Two upright side plates join a manipulator's pair of parallel arms to the base that carries its elbow joint. At two a machine, that makes 60 a year.

With the lower arm's pin as datum:
- the upper pin is 250 mm straight above; both pins are 25 mm;
- the base's top face is 80 mm below, and runs from 40 to 210 mm forward;
- the plates stand 136 mm apart inside, and the ends of the arms swing between them within 73 mm of each pin;
- washers of 48 mm lie outside at the pins.

The worst load comes when the elbow points sideways: one plate is then pulled up and the other pushed down, with 7.7 kN shared by its two pins. Both pins must line up across the head. The machine works indoors.

The pins stand behind the base, so each plate has to lead the load forward as well as down. A flat 12 mm plate of S355 does this in one piece, laser-cut and welded to the base along 160 mm. With 7.7 kN acting 120 mm from the middle of that foot, bending and direct stress there come to about 22 MPa.

The front edge slopes from the foot to the upper pin, following the load. A triangular window takes out about 0.7 kg, and leaves bands of 48 mm behind and 63 mm in front. The rear and top edges lie 48 mm from the upper pin's centre, so the washer lies fully within the plate's outline.

Welding shifts the plates, so the pin holes are bored and reamed in line through the finished head. The program draws them at their final 25 mm; the laser cuts them at 23 mm, to leave metal for this. Paint follows.

The part in CadQuery (millimetres):

```python
"""Head plate, drawn lying flat: x is forward, y is up, and the lower pin is the origin."""

import cadquery as cq

ARM_SPAN = 250
PLATE_T = 12
PIN_D = 25
HEAD_DROP = 80
HEAD_BASE_XS = (40, 210)
HEAD_EYE = 48


def outline(*corners):
    """A closed outline through corners (x, y) or (x, y, radius), PLATE_T thick."""
    body = cq.Workplane("XY").polyline([corner[:2] for corner in corners]).close().extrude(PLATE_T)
    for x, y, *radius in corners:
        if radius:
            corner = cq.selectors.NearestToPointSelector((x, y, PLATE_T / 2))
            body = body.edges("|Z").edges(corner).fillet(radius[0])
    return body


HEAD_PIVOTS = [(0, ARM_SPAN), (0, 0)]

rear, front = HEAD_BASE_XS[0], HEAD_BASE_XS[1] - 10
plate = outline((rear, -HEAD_DROP), (front, -HEAD_DROP), (front, -HEAD_DROP / 2, 30), (HEAD_EYE - 16, ARM_SPAN + HEAD_EYE, HEAD_EYE - 8),
                (-HEAD_EYE, ARM_SPAN + HEAD_EYE, HEAD_EYE - 8), (-HEAD_EYE, -HEAD_DROP / 2, HEAD_EYE - 8))
plate = plate.cut(outline((0, 50, 12), (100, 20, 12), (0, ARM_SPAN - 30, 12)))  # window
plate = plate.cut(cq.Workplane("XY").pushPoints(HEAD_PIVOTS).circle(PIN_D / 2).extrude(PLATE_T))

result = plate
```
